At each end of a linear module's rail, a housing must carry the belt's pulley. From the rail's end face and base: the pulley's axis lies 40 mm out and 49 mm up; the pulley is 31 mm wide, and the 30 mm wide belt round it measures 50 mm across. Its shaft runs in two flanged bearings, 15 × 28 × 7 mm with a 30.3 × 1.5 mm flange, whose outer faces are 53 mm apart. The rail is 80 mm wide and has M5 threads 14 mm deep at ±30 mm, 7 and 69 mm up. Caps or drives fit either side face, 40 mm from the middle, on a 32 mm pilot and four M5 screws, 42 × 18 mm apart. Reckon with 1.5 kN of belt pull toward the rail. An overrunning carriage strikes with a 30 × 12 mm bumper centred 82 mm up. A plastic buffer cap, held by two M3 screws 12 mm out and 24 mm apart, fits over a block of 19 × 41 × 6 mm on the housing's top and meets the bumper. The belt should be visible for inspection. 400 a year.

Both bearings must share one axis, so their seats are bored in one set-up through a single block of 6061-T6. At 400 a year, milling avoids a casting tool, and a casting would need the same boring.

The pulley's room is 56 mm high and 33 mm wide, 3 mm clear of the belt's back and 1 mm of each pulley face. Its 6 mm corners leave only 0.6 mm at the belt's edges, so the belt must run within 0.5 mm of the pulley's middle. The bearings' flanges rest on shoulders at the bottom of the 32 mm pilot bores. Each seat carries 750 N on 28 × 5.5 mm, about 5 MPa.

The belt pulls the housing onto the rail; the four M5 screws hold it against an overrunning carriage, which pushes it off. Their heads sit 52 mm out, in open corners, and M5 × 65 screws reach 13 mm into the rail. Both side faces have the same holes, so one piece serves at either end and for either hand.

A solid block, 41 mm wide and 6 mm high, stands on top behind the bumper's path. A slot in the sloping nose looks onto the belt, with a recess round it for a plug. A pocket below the pulley saves weight.

CAD program (CadQuery, mm):

```python
"""Wide housing."""

import cadquery as cq

AXIS, PORT_Y, HOUSING_W, HOUSING_H, NOSE_R = 49, 30, 80, 80, 6
PORT_UP = 20
PORT_LOW = 7
BEARING_SEAT = 27.98
BEARING_OUT = 26.5
BEARING_RIM = 1.5
BEARING_LEAD = 0.3
PULLEY_AT, SEAT_AT, NOSE_AT, NOSE_UP, NOSE_DOWN, NOTCH_R = 40, 52, 84, 7, 9, 5
POCKET_R, POCKET_W, POCKET_CORNER, CELLAR_WALL, CELLAR_R = 28, 33, 6, 3, 4.2
PILOT = 32
SIDE_HOLES = (21, 9)
SIDE_TAP = 10
PLUG_L = 32
PLUG_W = 11
PLUG_SUNK = 2
WINDOW_L = 26
WINDOW_W = 5
WINDOW_DEPTH = 12
BUFFER_SCREW = (12, 12)
ANVIL_L = 19
ANVIL_W = 41
ANVIL_H = 6
# M5
THREAD = 0.8
CORE = 4.2
CLEAR = 5.5
LEAD_IN = 0.5
BOTH = (1, -1)

ports = [(side * PORT_Y, z) for side in BOTH for z in (PORT_LOW, AXIS + PORT_UP)]

pocket = (
    cq.Workplane("XZ", origin=(0, POCKET_W / 2, AXIS))
    .slot2D(2 * PULLEY_AT + 2 * POCKET_R, 2 * POCKET_R)
    .extrude(POCKET_W)
    .faces("|Y")
    .edges()
    .fillet(POCKET_CORNER)
)

anvil = (
    cq.Workplane("XY", origin=(ANVIL_L / 2, 0, HOUSING_H))
    .box(ANVIL_L, ANVIL_W, ANVIL_H, centered=(True, True, False))
    .edges("|Z")
    .fillet(2)
)

# A pocket under the pulley's room, between the lower screws
cellar_w = 2 * (PORT_Y - CELLAR_WALL) - CLEAR
cellar_h = AXIS - POCKET_R - 2 * CELLAR_WALL
cellar = (
    cq.Workplane("YZ", origin=(0, 0, CELLAR_WALL + cellar_h / 2))
    .rect(cellar_w, cellar_h)
    .extrude(PULLEY_AT)
    .edges("|X")
    .fillet(CELLAR_R)
)

body = (
    cq.Workplane("XZ", origin=(0, HOUSING_W / 2, 0))
    .polyline([
        (0, 0),
        (SEAT_AT, 0),
        (NOSE_AT, AXIS - NOSE_DOWN),
        (NOSE_AT, AXIS + NOSE_UP),
        (SEAT_AT, HOUSING_H),
        (0, HOUSING_H),
    ])
    .close()
    .extrude(HOUSING_W)
    .edges("|Y and >X")
    .fillet(NOSE_R)
    .union(anvil)
    .cut(pocket)
    .cut(cellar)
)

# Room for the four screw heads
for y, z in ports:
    centre = (SEAT_AT, y + (15 if y > 0 else -15), z + (15 if z > AXIS else -15))
    notch = (
        cq.Workplane("YZ", origin=centre)
        .rect(30 + 2 * NOTCH_R, 30 + 2 * NOTCH_R)
        .extrude(NOSE_AT)
        .edges("|X")
        .fillet(NOTCH_R)
    )
    body = body.cut(notch)

body = body.cut(cq.Workplane("YZ").pushPoints(ports).circle(CLEAR / 2).extrude(SEAT_AT))

# Bearing seats and pilots, each a bore with its lead-in
rim = BEARING_OUT - BEARING_RIM
bores = (
    cq.Workplane("XY", origin=(PULLEY_AT, 0, AXIS))
    .polyline([
        (0, 0),
        (BEARING_SEAT / 2, 0),
        (BEARING_SEAT / 2, rim - BEARING_LEAD),
        (BEARING_SEAT / 2 + BEARING_LEAD, rim),
        (PILOT / 2, rim),
        (PILOT / 2, HOUSING_W / 2 - LEAD_IN),
        (PILOT / 2 + LEAD_IN, HOUSING_W / 2),
        (0, HOUSING_W / 2),
    ])
    .close()
    .revolve(360, (0, 0), (0, 1))
    .mirror("XZ", union=True)
)
body = body.cut(bores)

for side in BOTH:
    face = cq.Plane(
        origin=(PULLEY_AT, side * HOUSING_W / 2, AXIS), xDir=(1, 0, 0), normal=(0, side, 0)
    )
    body = (
        body.copyWorkplane(cq.Workplane(face))
        .rarray(2 * SIDE_HOLES[0], 2 * SIDE_HOLES[1], 2, 2)
        .cboreHole(CORE, 5, SIDE_TAP, depth=SIDE_TAP + 2.5 * THREAD)
    )

body = (
    body.copyWorkplane(cq.Workplane("XY", origin=(0, 0, HOUSING_H + ANVIL_H)))
    .pushPoints([(BUFFER_SCREW[0], side * BUFFER_SCREW[1]) for side in BOTH])
    .hole(3, depth=HOUSING_H + ANVIL_H - AXIS - POCKET_R + 1)
)

# On the nose's upper slope, x across the housing
rise, run = HOUSING_H - AXIS - NOSE_UP, NOSE_AT - SEAT_AT
nose_plane = cq.Plane(
    origin=(SEAT_AT + 0.45 * run, 0, HOUSING_H - 0.45 * rise),
    xDir=(0, 1, 0),
    normal=(rise, 0, run),
)
for length, width, depth in ((PLUG_L, PLUG_W, PLUG_SUNK), (WINDOW_L, WINDOW_W, WINDOW_DEPTH)):
    body = body.cut(cq.Workplane(nose_plane).slot2D(length, width).extrude(-depth))

result = body
```
